Behind the rear hatch of a serving robot sit its main switch, charging socket and exhaust fan, and they need a common mount on the deck. The deck has M4 threads at x = ±58. From the midpoint between them, the hatch's centre is 33 mm up and the mount's outer face there 22 mm to the rear; the hatch is 124 × 44 mm, in a wall that leans inward by 9 degrees. The rocker switch snaps into 19.2 × 12.9 mm, the socket has an 8 mm thread, and the 40 mm fan has screws 32 mm apart. A cable grommet with a 32 mm flange stands on the deck at x = 15, 16 mm forward of the threads. Staff push the charger in with perhaps 40 N, every night, on 2,000 robots a year.

I make the mount as one angle of 2 mm 5052 aluminium, laser-cut, bent once and powder-coated, since it shows through the hatch. Its leg leans inward by 9 degrees, parallel to the wall. At 136 mm it reaches 6 mm past the hatch on each side, so no gap shows.

The daily push is the load: 40 N × 33 mm over a section 136 × 2 mm gives about 15 MPa at the bend, which the alloy takes for good.

Switch, socket and fan sit in one row at x = -42, -12 and 30. In front of the fan are six upright slots, 3.5 mm wide, which let air out and keep fingers from the blades. The foot runs inward under the row. A round notch of 18 mm radius clears the grommet's flange and leaves both deck screws in full metal.

CAD program (OpenSCAD, mm):

```openscad
/* Service panel. The midpoint between the deck's two threads lies at (0, 211, 158); y points to the rear and z up. */

$fn = 96;
eps = 0.01;

SIDES = [-1, 1];

function four(x, y, about = [0, 0]) = [for (j = SIDES, i = SIDES) about + [i * x, j * y]];
function pair(x, y) = [[-x, y], [x, y]];

CLEAR = [[3, 3.4], [3.5, 3.9], [4, 4.5], [5, 5.5], [6, 6.6]];  // ISO 273 medium
DECK_Z = 154;
HATCH_Z = 191;
DECK_T = 4;
LIGHT_T = 2;
DECK_TOP = DECK_Z + DECK_T;
PANEL_Y = 233;
PANEL_W = 136;
PANEL_LEAN = 9;
PANEL_FOOT_HOLES = pair(58, 211);
SWITCH_X = -42;
JACK_X = -12;
FAN_X = 30;
FAN_HOLES = four(16, 16, [FAN_X, 0]);  // 40 mm fan
GROMMET_D = 26;
GROMMET = [15, 195];

function arc(centre, r, from, to, steps = 24) =
    [for (i = [0:steps]) let (a = from + (to - from) * i / steps) centre + r * [cos(a), sin(a)]];

// Plain holes
module holes(spots, d, start, end) {
    for (p = spots)
        translate([p[0], p[1], start])
            cylinder(d = d, h = end - start);
}

// An upright slot with round ends
module slot(length, width) {
    hull()
        for (j = SIDES)
            translate([0, j * (length - width) / 2])
                circle(d = width);
}

// The edge view of a bracket on the deck: its leg lies behind the panel's face, its foot ends at y = toe.
// The inside radius of the bend is one thickness.
module leaning_angle(rise, toe) {
    out = [cos(PANEL_LEAN), sin(PANEL_LEAN)];
    up = [-sin(PANEL_LEAN), cos(PANEL_LEAN)];
    top = [PANEL_Y, HATCH_Z] + rise * up;
    bend_z = DECK_TOP + 2 * LIGHT_T;
    bend = [PANEL_Y - (2 * LIGHT_T + (bend_z - HATCH_Z) * out[1]) / out[0], bend_z];
    polygon(concat(
        [[toe, DECK_TOP]],
        arc(bend, 2 * LIGHT_T, -90, PANEL_LEAN),
        [top, top - LIGHT_T * out],
        arc(bend, LIGHT_T, PANEL_LEAN, -90),
        [[toe, DECK_TOP + LIGHT_T]]
    ));
}

module panel_openings() {
    translate([0, 0, -LIGHT_T - 1])
        linear_extrude(LIGHT_T + 2) {
            translate([SWITCH_X, 0])
                square([19.2, 12.9], center = true);
            translate([FAN_X, 0]) {
                for (x = [-9:6:9])
                    translate([x, 0])
                        slot(32, 3.5);
                for (x = [-15, 15])
                    translate([x, 0])
                        slot(20, 3.5);
            }
        }
    holes([[JACK_X, 0]], 8.2, -LIGHT_T - 1, 1);
    holes(FAN_HOLES, lookup(3, CLEAR), -LIGHT_T - 1, 1);
}

module panel() {
    difference() {
        rotate([90, 0, 90])
            linear_extrude(PANEL_W, center = true)
                leaning_angle(28, PANEL_FOOT_HOLES[0][1] - 7);
        translate([0, PANEL_Y, HATCH_Z])
            rotate([PANEL_LEAN - 90, 0, 0])
                panel_openings();
        // room for the battery lead's grommet
        holes([GROMMET], GROMMET_D + 10, DECK_TOP - eps, DECK_TOP + LIGHT_T + eps);
        holes(PANEL_FOOT_HOLES, lookup(4, CLEAR), DECK_TOP - eps, DECK_TOP + LIGHT_T + eps);
    }
}

panel();
```
